- Right side cover of a robot's cabinet. It frames an advertising screen and turns the rear corner.
- Datum: cabinet middle at floor level; right is +x, front is −y.
- Frame: seats at x 248 with M4 threads at z 285 (y 134, −166), z 904 (y −26) and z 908 (y 128, −181).
- Screen: 296 × 516 mm, centre y 0, z 611, glass at x 247, with a 1.5 mm foam gasket. It hangs in open slots and must not lift out.
- Rear panel: inner face y 243, edge at x 215, M4 screws at x 201, z 310, 596 and 882.
- Floor pan: underside at z 272. A laser scanner looks out below it, so the cover must not hang lower.
- Lid rim begins at z 921. The shut door ends at y −211 and swings outward past the front edge.
- Trim is screwed on with M4 in nine further places.
- Staff remove it for service; 60 a year.

The cover is one sheet of 2 mm 5052-H32, laser-cut, bent and powder coated. Its side runs from y −206, about 5 mm behind the shut door, to y 210. Two 45° bends then turn the corner, and a 28 mm return lies under the rear panel's edge. They also stiffen the rear, where the frame gives no screws.

The window is 280 × 500 mm, so it covers the screen's edge by 8 mm all round. With the skin's inner face at x 248, the gasket has 1 mm left and is squeezed by 0.5 mm. The skin thus holds the screen against its bars. Without more, only its weight and the gasket's friction would keep the screen in its open slots. So two pins, 4 mm thick and 10 mm long, are welded to the inner face at y ±120, z 872, before the coating. They reach 9 mm over the screen's top edge and let it rise by 1 mm at most.

Five clearance holes take the frame screws. Twelve clinch nuts take the trim and the rear panel, since 2 mm of aluminium is too thin for a lasting M4 thread. The top ends at z 920, 1 mm below the lid's rim.

The part in build123d (millimetres):

```python
"""Right skin."""

import math
from bisect import bisect
from collections import namedtuple
from itertools import combinations
from build123d import *

SKIN = 2  # painted covers and bright plates
CLEAR = {3: 3.4, 4: 4.5, 5: 5.5, 6: 6.6, 8: 9}  # clearance holes, ISO 273
CLINCH = {3: (4.2, 6.3, 1.5), 4: (5.4, 7.9, 2), 5: (6.4, 8.7, 2)}  # shank, body and height of self-clinching nuts
CAB_X, CAB_Y, CAB_CUT = 250, 245, 35  # half sizes, and the cut corners
CAB_Z = 272
RIM_Z = 921
WINDOW, WINDOW_Z, SKIN_FRONT, SKIN_RETURN = (280, 500), 611, 206, 28
SCREEN = (296, 516, 19)
KEEPER_D, KEEPER_L, KEEPER_GAP = 4, 10, 1  # pins over the screen, and their gap to it
SKIN_TOP = RIM_Z - 1


def sin(degrees):
    return math.sin(math.radians(degrees))


def cos(degrees):
    return math.cos(math.radians(degrees))


def tan(degrees):
    return math.tan(math.radians(degrees))


def upright(x, y, heading, u=0):
    """A wall seen from outside: v is the height, and u runs along the heading and has the given value at (x, y)."""
    return Plane((x - u * cos(heading), y - u * sin(heading), 0), (cos(heading), sin(heading), 0), (sin(heading), -cos(heading), 0))


def turned(plane, start, end, angle):
    """The plane that is bent inward by the angle about an edge of a wall. The wall lies left of the edge, the new one at v < 0."""
    a, b = plane.from_local_coords(start), plane.from_local_coords(end)
    return Plane((a + b) / 2, b - a, plane.z_dir.rotate(Axis((0, 0, 0), b - a), angle))


def on(plane, *points):
    return [plane.location * Pos(*point) for point in points]


def round_corners(x, y, heading, *widths):
    """Walls that follow each other round 45 degree corners, and their creases, in one developed u that is 0 at (x, y)."""
    walls, creases = [upright(x, y, heading), upright(x, y, heading + 45)], [0]
    for k, width in enumerate(widths, 1):
        x, y = x + width * cos(heading + 45 * k), y + width * sin(heading + 45 * k)
        creases.append(creases[-1] + width)
        walls.append(upright(x, y, heading + 45 * (k + 1), creases[-1]))
    return walls, creases


SIDE = upright(-CAB_X, 0, -90)
REAR = upright(0, CAB_Y, 180)
REAR_SCREWS = on(REAR, *[(CAB_X - CAB_CUT - 14, z) for z in (310, 596, 882)])
SCREEN_KEEPERS = on(SIDE, *[(u, WINDOW_Z + SCREEN[1] / 2 + KEEPER_GAP + KEEPER_D / 2, -SKIN) for u in (-120, 120)])  # on the inner face
Plate = namedtuple("Plate", "walls creases outline screws seams slivers", defaults=((), ()))
MITRE = SKIN * tan(22.5)  # by which a plate's crease lies beyond the cover's
SIDE_FACE = [SIDE.offset(SKIN)], []
REAR_CORNER = round_corners(-CAB_X - SKIN, CAB_Y - CAB_CUT + MITRE, -135)
TOP_PLATE = Plate(
    *SIDE_FACE,
    [(-208, 923), (-208, 855), (-166, 872), (-147, 884), (-120, 884), (-90, 878), (-66, 878), (-3, 889), (150, 889), (166, 884), (200, 884),
     (200, 913), (188, 922), (132, 922), (112, 930), (73, 930), (30, 917), (-31, 917), (-64, 930), (-110, 930), (-138, 923)],
    [(-128, 908), (26, 904), (181, 908)],
    seams=[[(-48, 917), (-63, 884)], [(88, 925), (121, 894)]])
BOTTOM_PLATE = Plate(
    *SIDE_FACE,
    [(-154, 296), (-154, 272), (-66, 272), (-57, 279), (-8, 279), (1, 272), (175, 272), (195, 290), (195, 328), (75, 328), (62, 343), (-29, 343)],
    [(-134, 285), (8, 324), (166, 285)],
    seams=[[(-30, 337), (-30, 303), (-43, 291)], [(78, 322), (118, 278)]],
    slivers=[("Short sliver", (-32, 279))])
EDGE_PLATE = Plate(
    *SIDE_FACE,
    [(198, 487), (198, 882), (167, 882), (167, 790), (152, 775), (152, 665), (167, 650), (167, 514)],
    [(182, 520), (182, 700), (182, 860)])
UPPER_REAR_PLATE = Plate(
    *REAR_CORNER,
    [(-38, 853), (-38, 503), (4, 503), (42, 526), (42, 644), (61, 663), (61, 772), (47, 782), (45, 870), (4, 853)],
    [(-21, 830), (-21, 680), (-21, 530)],
    seams=[[(36, 641), (9, 624)], [(24, 780), (24, 726), (35, 713), (35, 668)], [(31, 775), (31, 728), (44, 716), (44, 672)], [(15, 722), (26, 708), (26, 668)]],
    slivers=[("Short sliver", (25, 862)), ("Long sliver", (42, 600))])
LOWER_REAR_PLATE = Plate(
    *REAR_CORNER,
    [(-38, 501), (-38, 272), (55, 272), (55, 403), (42, 414), (42, 524), (4, 501)],
    [(-21, 475), (-21, 300)],
    seams=[[(26, 360), (26, 321), (49, 302)]],
    slivers=[("Short sliver", (22, 512))])


def wall_at(plate, u):
    return plate.walls[bisect(plate.creases, u)]


def screws_of(*plates):
    return [on(wall_at(plate, u), (u, v))[0] for plate in plates for u, v in plate.screws]


def near(places, others):
    """Those of the places that share an axis with one of the others."""
    return [p for p in places if any((p.position - q.position).length < 2 * SKIN for q in others)]


def apart(places, others):
    return [p for p in places if not near([p], others)]


SIDE_PLATES = (TOP_PLATE, BOTTOM_PLATE, EDGE_PLATE, UPPER_REAR_PLATE, LOWER_REAR_PLATE)
FRAME_SCREWS = screws_of(TOP_PLATE) + screws_of(BOTTOM_PLATE)[::2]  # these hold the side skin to the frame


def polygon(points):
    with BuildSketch() as sketch:
        Polygon(*[(p.X, p.Y) if isinstance(p, Vector) else p for p in points], align=None)
    return sketch.sketch


def oblong(u0, u1, v0, v1):
    return polygon([(u0, v0), (u1, v0), (u1, v1), (u0, v1)])


def symmetric(half):
    """An outline from its right half."""
    return polygon([*half, *[(-u, v) for u, v in reversed(half)]])


def drill(diameter, places, depth=7):
    with Locations(*places):
        Cylinder(diameter / 2, 2 * depth, mode=Mode.SUBTRACT)


Wall = namedtuple("Wall", "plane sketch parent", defaults=(None,))


def flange(parent, start, end, angle, depth, taper=0):
    """An edge flange: the parent lies left of the edge, and a negative angle bends outward."""
    half = math.dist(start, end) / 2
    return Wall(turned(parent, start, end, angle), symmetric([(half - taper, -depth), (half, 0)]), parent)


class Bend:
    """The bend between two walls, with an inside radius of one thickness."""

    def __init__(self, walls, child, thickness):
        self.walls = [next(k for k, w in enumerate(walls) if w.plane is walls[child].parent), child]
        first, second = (walls[k].plane for k in self.walls)
        self.angle = first.z_dir.get_angle(second.z_dir)
        self.way = first.z_dir.cross(second.z_dir).normalized()
        self.frame = {k: Plane(first.intersect(second).position, self.way, walls[k].plane.z_dir) for k in self.walls}
        drawn = {k: self.frame[k].to_local_coords(walls[k].plane * walls[k].sketch) for k in self.walls}
        self.side = {k: math.copysign(1, sum(v.Y for v in drawn[child].vertices())) * (1 if k == child else -1) for k in self.walls}
        self.edge = {k: sorted(v.X for v in drawn[k].vertices() if abs(v.Y) < 0.01) for k in self.walls}
        self.span = [max(e[0] for e in self.edge.values()), min(e[-1] for e in self.edge.values())]
        self.ends, self.thickness = list(self.span), thickness
        self.radius = -2 * thickness if self.side[child] * self.frame[child].y_dir.dot(first.z_dir) < 0 else thickness
        self.setback = abs(self.radius) * tan(self.angle / 2)

    def tangent(self, wall):
        return Axis(self.frame[wall].from_local_coords((0, self.side[wall] * self.setback)), self.way)

    def room(self, wall):
        """What the bend and its reliefs take out of a wall."""
        t, notch = self.thickness, self.setback + self.thickness / 2
        zones = [(self.span[0] - t, self.span[1] + t, self.setback)]
        for end, edge, way in zip(self.ends, (self.edge[wall][0], self.edge[wall][-1]), (-1, 1)):
            if way * (edge - end) > 0.01:
                zones.append((end, (edge if abs(edge - end) < 4 * t else end) + way * t, notch))
        return [Solid.extrude((self.frame[wall].offset(1) * oblong(a, b, 0, deep * self.side[wall])).face(), -(t + 2) * self.frame[wall].z_dir) for a, b, deep in zones]

    def sectors(self, flats):
        """The bend itself, wherever both walls reach it."""
        reach = []
        for k in self.walls:
            rims = [[self.frame[k].to_local_coords(Vector(v)) for v in f.vertices()] for f in flats[k].faces()]
            reach.append([(min(p.X for p in rim), max(p.X for p in rim)) for rim in rims if all(abs(p.Y - self.side[k] * self.setback) < 1e-4 for p in rim)])
        frame, v = self.frame[self.walls[0]], self.side[self.walls[0]] * self.setback
        runs = [(max(a[0], b[0], self.ends[0]), min(a[1], b[1], self.ends[1])) for a in reach[0] for b in reach[1]]
        axis = Axis(frame.from_local_coords((0, v, self.radius)), self.way)
        sections = [Face(Wire.make_polygon([frame.from_local_coords(p) for p in ((a, v, 0), (b, v, 0), (b, v, -self.thickness), (a, v, -self.thickness))])) for a, b in runs if b - a > 0.5]
        return [revolve(section, axis, self.angle, mode=Mode.PRIVATE) for section in sections]


def fold(thickness, *walls):
    """Adds a bent sheet: its walls, the bends between them, and reliefs where a bend ends in the sheet or meets another."""
    bends = [Bend(walls, k, thickness) for k in range(1, len(walls))]
    for pair in combinations(bends, 2):
        for k in set(pair[0].walls) & set(pair[1].walls):
            corner = pair[0].tangent(k).intersect(pair[1].tangent(k))
            if isinstance(corner, Vector):
                at = [bend.frame[k].to_local_coords(corner).X for bend in pair]
                if all(min(abs(s - end) for end in bend.span) < 5 * thickness for bend, s in zip(pair, at)):
                    for bend, s in zip(pair, at):
                        low = s < sum(bend.span) / 2
                        bend.ends = [max(bend.ends[0], s + thickness / 2), bend.ends[1]] if low else [bend.ends[0], min(bend.ends[1], s - thickness / 2)]
    flats = []
    for k, wall in enumerate(walls):
        flat = extrude(wall.plane * wall.sketch, thickness, dir=-wall.plane.z_dir, mode=Mode.PRIVATE)
        flats.append(flat - [zone for bend in bends if k in bend.walls for zone in bend.room(k)] if bends else flat)
    add([*flats, *[sector for bend in bends for sector in bend.sectors(flats)]])


def make_left_skin():
    rear, top = CAB_CUT - CAB_Y, SKIN_TOP
    width = (CAB_CUT - SKIN) * math.sqrt(2)
    corner = flange(SIDE, (rear, top), (rear, CAB_Z), 45, width)
    half = (top - CAB_Z) / 2
    with BuildSketch() as side:
        add(oblong(rear, SKIN_FRONT, CAB_Z, top))
        with Locations((0, WINDOW_Z)):
            RectangleRounded(*WINDOW, 2, mode=Mode.SUBTRACT)
    with BuildPart() as skin:
        fold(SKIN, Wall(SIDE, side.sketch), corner, flange(corner.plane, (-half, -width), (half, -width), 45, SKIN_RETURN))
        drill(CLEAR[4], FRAME_SCREWS)
        drill(CLINCH[4][0], apart(screws_of(*SIDE_PLATES), FRAME_SCREWS) + REAR_SCREWS)
        with Locations(*SCREEN_KEEPERS):  # welded pins, which keep the screen from lifting
            Cylinder(KEEPER_D / 2, KEEPER_L, align=(Align.CENTER, Align.CENTER, Align.MAX))
    return skin.part


piece = make_left_skin()

with BuildPart() as other_hand:
    mirror(piece, about=Plane.YZ)

result = other_hand.part
```
